Around the mower's stop button we want a collar that finishes the opening, guards the gap under the cap and carries two rain electrodes.

Origin on the console, under the button; y forward, z up. The console is flat ahead of y -27 and slopes down at 30 degrees behind. The switch has a 19 mm thread and a head 21 across; its nut sits under the console and clamps whatever lies between, with the head's seat at z 3. The cap is 37 across, its skirt ends at z 7, and it moves down 2. The electrodes are M3 screws at (±8,31), insulated from each other. Hinge plates begin at x ±30, and a closed lid, with a cut-out 49 wide round the button and open to the front, passes above z 8.

A slap on the button puts 100 N on the head's seat. Rain that gets in under the cap must run off. Sun all day; 4,000 a year.

Rain inside the ring would stand round the switch, so the drain shapes the underside. A 5 mm hole at y -16, hidden under the cap, leads into a groove 6 mm wide and 1.5 mm deep. The groove leaves at the rear edge, just where the console begins to slope.

The plate is 3 mm thick and 53 mm wide, round behind and straight in front, and reaches y 39 to take both electrodes. The switch's own nut clamps it, so it needs no screws. The slap gives 100 N on about 54 mm², under 2 MPa.

A ring rises to z 9, which is 2 mm above the foot of the cap's skirt, so that grass can't slide under it. It leaves about 1.7 mm round the cap. Small studs follow the plate's round edge.

I choose ASA because it insulates the electrodes and stands sunlight. The mould is a plain two-plate one; its core forms the groove.

The part in CadQuery (millimetres):

```python
"""Stop collar. Its origin lies on the console, under the button."""

import math
import cadquery as cq

WALL = 3
DRAFT = 1.5
STOP_Y = 3
STOP_D = 37
COLLAR_W = 53
COLLAR_FRONT = 42
COLLAR_DRAIN_W, COLLAR_DRAIN_H, COLLAR_DRAIN_R = 6, 1.5, 16  # its hole lies under the stop cap
RAIN_PINS = [(-8, 34), (8, 34)]


def tan(degrees):
    return math.tan(math.radians(degrees))


def turned(*profile):
    """A profile (radius, z) revolved about z."""
    return cq.Workplane("XZ").polyline(profile).close().revolve(360, (0, 0), (0, 1))


def collar_drain():
    """A groove in the collar's underside, which takes rain from inside its ring to the console's slope."""
    outline = cq.Sketch().rect(COLLAR_DRAIN_W, 16).vertices().fillet(1)
    return cq.Workplane("XY", origin=(0, -COLLAR_DRAIN_R - 5, 0)).placeSketch(outline).extrude(COLLAR_DRAIN_H, taper=3)


back, front = -COLLAR_W / 2, COLLAR_FRONT - STOP_Y
plate = (
    cq.Sketch()
    .rect(COLLAR_W, front - back)
    .vertices("<Y")
    .fillet(COLLAR_W / 2 - 0.5)
    .reset()
    .vertices(">Y")
    .fillet(3)
    .reset()
)
collar = cq.Workplane("XY", origin=(0, (front + back) / 2, 0)).placeSketch(plate).extrude(WALL, taper=DRAFT)
collar = collar.union(
    turned((STOP_D / 2 + 1.5, WALL), (STOP_D / 2 + 4, WALL), (STOP_D / 2 + 3.5, 9), (STOP_D / 2 + 1.8, 9))
)

bumps = (
    cq.Workplane("XY", origin=(0, 0, WALL))
    .polarArray(COLLAR_W / 2 - 2.2, -200, 220, 23)
    .eachpoint(lambda loc: cq.Solid.makeCone(1, 0.5, 0.6).moved(loc), True)
)
collar = collar.union(bumps)

collar = collar.cut(cq.Workplane("XY").circle(19.3 / 2).extrude(WALL))
collar = collar.cut(
    cq.Workplane("XY").pushPoints([(x, y - STOP_Y) for x, y in RAIN_PINS]).circle(3.3 / 2).extrude(WALL)
)

drain_depth = WALL - COLLAR_DRAIN_H
drain_r = (COLLAR_DRAIN_W - 1) / 2
drain_hole = cq.Solid.makeCone(
    drain_r, drain_r + drain_depth * tan(3), drain_depth, cq.Vector(0, -COLLAR_DRAIN_R, COLLAR_DRAIN_H)
)
collar = collar.cut(collar_drain()).cut(cq.Workplane(obj=drain_hole))

result = collar
```
